A levelling link on a palletizing robot hangs on the overhung end of a pin. Something must hold its eye there endwise.

- The eye has a Ø40 bore and a flat face of Ø82.
- The pin ends 0.5 mm inside that face and has an M12 thread in its centre. Behind the eye it has a shoulder.
- The eye must be clamped against the shoulder, without play; link and pin turn together.
- The pin carries about 6 kN across its axis, in both directions when the arm brakes.
- Nothing may stand more than 10 mm above the eye's face, as straps and film catch on it.

Four pivots per robot need one, so 800 a year.

The pin ends just short of the face, so a plain disc pulled down by one screw grips the eye and not the pin. It must reach past the Ø40 bore. At Ø78 it covers nearly the whole Ø82 face. The screw pulls at the middle, so the clamp force bears mostly beside the bore; the rim beyond stiffens the disc against dishing.

The screw is countersunk, to leave nothing that catches. Its M12 head needs a cone from Ø27 to Ø13.5, which is 6.7 mm deep. A thickness of 8 mm holds that cone with a short straight hole below it, and stays within the 10 mm allowed.

Disc, hole and cone share one axis, so the piece is turned complete from C45 bar and parted off. It is blackened, which adds almost nothing to the clamped faces.

CAD program (build123d, mm):

```python
"""Link plate."""

from build123d import *

SUNK_HEAD = 2.24  # ISO 10642 head, in thread diameters


def broken(profile):
    """A half section (r, z) with a chamfer at each point that has a third number."""
    points = []
    for a, p, b in zip(profile[-1:] + profile[:-1], profile, profile[1:] + profile[:1]):
        ways = [(Vector(*q[:2]) - Vector(*p[:2])).normalized() for q in (a, b)]
        points += [(p[0] + w.X * p[2], p[1] + w.Y * p[2]) for w in ways] if len(p) > 2 else [p]
    return points


def section(profile):
    return Face(Wire.make_polygon([(r, 0, z) for r, z in broken(list(profile))]))


def machine(features):
    """Cuts the features into the part that is being built."""
    for feature in features:
        cutter = feature.body()
        with Locations(*feature.places):
            add(cutter, mode=Mode.SUBTRACT)


WASHER = 8


def sunk_washer(d):
    return [(6.75, 0), (d / 2, 0, 0.5), (d / 2, WASHER, 1), (6 * SUNK_HEAD, WASHER), (6.75, WASHER + 6.75 - 6 * SUNK_HEAD)]


LINK_PLATE = sunk_washer(78)
profile = LINK_PLATE
features = ()

with BuildPart() as part:
    revolve(section(profile), Axis.Z)
    machine(features)

result = part.part
```
